At a robot's elbow, a lug on one link must be caught at both ends of its travel by a stop on the other link's reducer; all sizes are from the elbow's axis. The stop sits on the reducer's flange, 326 mm across, beside a raised body of 270 mm. It may use two of the flange's M12 holes, on a 300 mm circle, 15° each side of the stop's middle; their screws pass the 24 mm thick flange into threads 24 mm deep in the aluminium housing behind. The lug is 44 mm wide, centred on a 162 mm radius, reaches down to 14 mm above the flange, and must touch when its centre is 42.5° from that middle, either way. Bought rubber buffers, 40 mm across and 20 mm high with an M10 x 14 stud, take the blow; the drive can still push with 11 kNm. The other link sweeps past 46 mm above the flange. Yearly need: 20.

11 kNm at 162 mm is 68 kN, so this is a block, not a bracket. I flame-cut it from 38.1 mm plate, mill the counterbores and tap the edges in a jig. Its two end faces stand square to the lug's path, 42 mm short of the lug's centre: half the lug and one buffer. Each has a blind M10 thread. An arc of 136 mm radius clears the reducer's body by 1 mm.

Two M12 x 70 screws of class 12.9 hold both stop and flange. Their heads are sunk 12 mm; on top they would reach 50 mm and foul the passing link. The buffers stand well to the side of the screws, so one screw can take about 76 kN: 670 MPa on its plain 12 mm shank, some nine tenths of its shear strength. That is acceptable only for a rare crash, after which the screws are replaced.

CAD program (build123d, mm):

```python
"""A3 stop."""

import math
from typing import NamedTuple
from build123d import *

RANGES = {"A1": (-185, 185), "A2": (-140, -5), "A3": (-120, 155), "A4": (-350, 350), "A5": (-125, 125), "A6": (-350, 350)}
EDGE_BREAK = 0.3
STOCK = 3  # on the machined faces of castings
STOP_T = 38.1
BUFFER = (40, 20)
A3_STOP_ANGLE, A3_STOP_R, A3_LUG = 210, 162, (44, 44, 37)  # on the reducer's case; the link's lug: radial, wide, high


class Reducer(NamedTuple):
    """A cycloidal reducer: output face at z = 0, the rest toward -z. Bolt rings are (size, count, circle). One with a `shaft_seal` is shut at its back too."""

    ratio: int
    length: float
    flange_d: float
    flange_front: float
    flange_back: float
    body_d: float
    carrier_d: float
    input_d: float
    case_ring: tuple
    carrier_ring: tuple
    shaft_seal: tuple = ()


A3_REDUCER = Reducer(241, 90, 326, 51, 75, 270, 230, 50, (12, 12, 300), (16, 10, 186), (50, 65, 8))
PITCH = {3: 0.5, 4: 0.7, 5: 0.8, 6: 1, 8: 1.25, 10: 1.5, 12: 1.75, 16: 2, 20: 1.5, 24: 3}  # M20 is the fine thread of cable glands
CLEARANCE = {3: 3.4, 4: 4.5, 5: 5.5, 6: 6.6, 8: 9, 10: 11, 12: 13.5, 16: 17.5, 24: 26}
CAP_HEAD = {3: (5.5, 2.5), 4: (7, 3), 5: (8.5, 4), 6: (10, 5), 8: (13, 6), 10: (16, 8), 12: (18, 10), 16: (24, 14)}  # ISO 4762: across, key
HERE, OVER = Location(), Rot(180, 0, 0)
FAR = Rot(-90, 0, 0)
NEAR = Rot(90, 0, 0)


class Bore(NamedTuple):
    """A drilled hole from `at` toward its -z; `thread` is the tapped depth, `sink` a countersink's diameter."""

    at: Location
    d: float
    depth: float
    thread: float = 0
    reamed: bool = False
    sink: float = 0
    blind: bool = False


class Seat(NamedTuple):
    """A milled flat ring with its floor at `at`; what stands on it, up to `high`, is cut away. With `fit`, its wall is H7."""

    at: Location
    inner: float
    outer: float
    high: float = STOCK
    fit: bool = False


class Bolts(NamedTuple):
    """Screws whose heads bear at `heads`; they pass `grip` of work before their thread takes hold."""

    size: int
    length: int
    grip: float
    heads: list
    sunk: float = 0
    kind: str = "ISO4762"

    def through(self, start=0.0, end=None):
        sink = 2.24 * self.size if self.kind == "ISO10642" else 0
        return [Bore(at * Pos(0, 0, -start), CLEARANCE[self.size], (end or self.grip) - start, sink=sink) for at in self.heads]

    def tapped(self, wall=0.0):
        """Blind threads, or threads right through a wall of that thickness."""
        deep, pitch = self.length - self.grip, PITCH[self.size]
        thread, depth = (wall, wall) if wall else (math.ceil(deep + 1.5 * pitch), math.ceil(deep + 4 * pitch))
        return [Bore(at * Pos(0, 0, -self.grip), self.size, depth, thread, blind=not wall) for at in self.heads]

    def counterbores(self):
        return [Seat(at, 0, math.ceil(CAP_HEAD[self.size][0] + 1.5), self.sunk) for at in self.heads]

    def in_tube(self):
        """A hole for the head and the key in a tube's outer wall, its rim broken, and one for the shank in the wall that it bears on."""
        way_in = CAP_HEAD[self.size][0] + 3
        return [Bore(at * Pos(0, 0, self.sunk), way_in, self.grip, sink=way_in + 2 * EDGE_BREAK) for at in self.heads] + self.through()

    def moved(self, place):
        return self._replace(heads=[place * at for at in self.heads])


def circle(count, diameter, z=0.0, start=0.0):
    return [Rot(0, 0, start + 360 * k / count) * Pos(diameter / 2, 0, z) for k in range(count)]


def outline(points):
    """A face through corners (x, y), or (x, y, radius) where one is rounded."""
    turn = sum(a[0] * b[1] - b[0] * a[1] for a, b in zip(points, [*points[1:], points[0]]))
    face = Face(Wire.make_polygon([p[:2] for p in (points if turn > 0 else points[::-1])]))
    for x, y, radius in (p for p in points if len(p) > 2):
        face = face.fillet_2d(radius, [face.vertices().sort_by_distance((x, y, 0))[0]])
    return face


def round_body(profile, at=HERE):
    """A profile of (radius, height) corners, revolved about z of `at`."""
    return at * Solid.revolve(Plane.XZ * outline(profile), 360, Axis.Z)


def turned(profile, at=HERE, mode=Mode.ADD):
    add(round_body(profile, at), mode=mode)


def ring(bore, outside, z0, z1, at=HERE, mode=Mode.ADD):
    turned([(bore / 2, z0), (outside / 2, z0), (outside / 2, z1), (bore / 2, z1)], at, mode)


def drill(holes):
    """Threads are drawn at their major diameter; blind holes end in the drill's point."""
    tools = []
    for hole in holes:
        r = hole.d / 2
        core = r - PITCH[hole.d] / 2 if hole.thread and hole.blind else r
        mouth = [(0, 0.5), (hole.sink / 2 + 0.5, 0.5), (r, r - hole.sink / 2)] if hole.sink else [(0, 0.5), (r, 0.5)]
        step = [(r, -hole.thread), (core, -hole.thread)] if core < r else []
        end = [(core, -hole.depth), (0, -hole.depth - 0.6 * core)] if hole.blind else [(r, -hole.depth - 0.5), (0, -hole.depth - 0.5)]
        tools.append(round_body(mouth + step + end, hole.at))
    if tools:
        add(tools, mode=Mode.SUBTRACT)


def machine(seats):
    for seat in seats:
        ring(seat.inner, seat.outer, 0, seat.high + 0.5, seat.at, Mode.SUBTRACT)


def case_bolts(unit, length, from_output=True, sunk=0):
    size, count, diameter = unit.case_ring
    seat = Pos(0, 0, -unit.flange_front - sunk) if from_output else Pos(0, 0, -unit.flange_back) * OVER
    return Bolts(size, length, unit.flange_back - unit.flange_front - sunk, [seat * at for at in circle(count, diameter, start=180 / count)], sunk)


A3_CASE_BOLTS = case_bolts(A3_REDUCER, 45)


def under_stop(bolts, which, length, sunk=0):
    """The plain ones of a case's bolts, and the longer ones that hold a stop too."""
    rise = STOP_T - sunk
    return bolts._replace(heads=[at for k, at in enumerate(bolts.heads) if k not in which]), Bolts(bolts.size, length, bolts.grip + rise, [bolts.heads[k] * Pos(0, 0, rise) for k in which], sunk)


A3_PLAIN_BOLTS, A3_STOP_BOLTS = under_stop(A3_CASE_BOLTS, (6, 7), 70, 12)
A3_STOP = Rot(0, 0, A3_STOP_ANGLE) * Pos(0, 0, -A3_REDUCER.flange_front)
A3_FREE = 180 - (RANGES["A3"][1] - RANGES["A3"][0]) / 2  # each way from the stop's middle
A3_BUFFERS = [Rot(0, 0, s * A3_FREE) * Pos(A3_STOP_R, -s * (A3_LUG[1] / 2 + BUFFER[1]), BUFFER[0] / 2 + 0.5) * turn for s, turn in ((1, FAR), (-1, NEAR))]
BUFFER_STUD = Bolts(10, 14, 0, [HERE])


def stop_features(bolts, place):
    """Holes and counterbores of the stop that lies at `place`."""
    own = bolts.moved(place.inverse())
    return own.through(-own.sunk, STOP_T - own.sunk), own.counterbores()


def stop_plate(corners, unit, holes, seats=(), slots=()):
    with BuildPart() as part:
        with BuildSketch() as plate:
            add(outline(corners))
            Circle(unit.body_d / 2 + 1, mode=Mode.SUBTRACT)
            for slot in slots:
                add(slot, mode=Mode.SUBTRACT)
        extrude(plate.sketch, STOP_T)
        machine(seats)
        drill(holes)
    return part.part


def beside(buffer_at, along, behind=0):
    """A corner of the face that a buffer stands on."""
    return tuple((buffer_at * Pos(along, 0, -behind)).position)[:2]


A3_STOP_HOLES, A3_STOP_SEATS = stop_features(A3_STOP_BOLTS, A3_STOP)
A3_STOP_EDGE_HOLES = BUFFER_STUD._replace(heads=A3_BUFFERS).tapped()

half = [beside(A3_BUFFERS[0], -45), beside(A3_BUFFERS[0], BUFFER[0] / 2 + 2), (*beside(A3_BUFFERS[0], BUFFER[0] / 2 + 2, 30), 10)]

result = stop_plate([*half, *[(x, -y, *r) for x, y, *r in half[::-1]]], A3_REDUCER, A3_STOP_HOLES + A3_STOP_EDGE_HOLES, A3_STOP_SEATS)
```
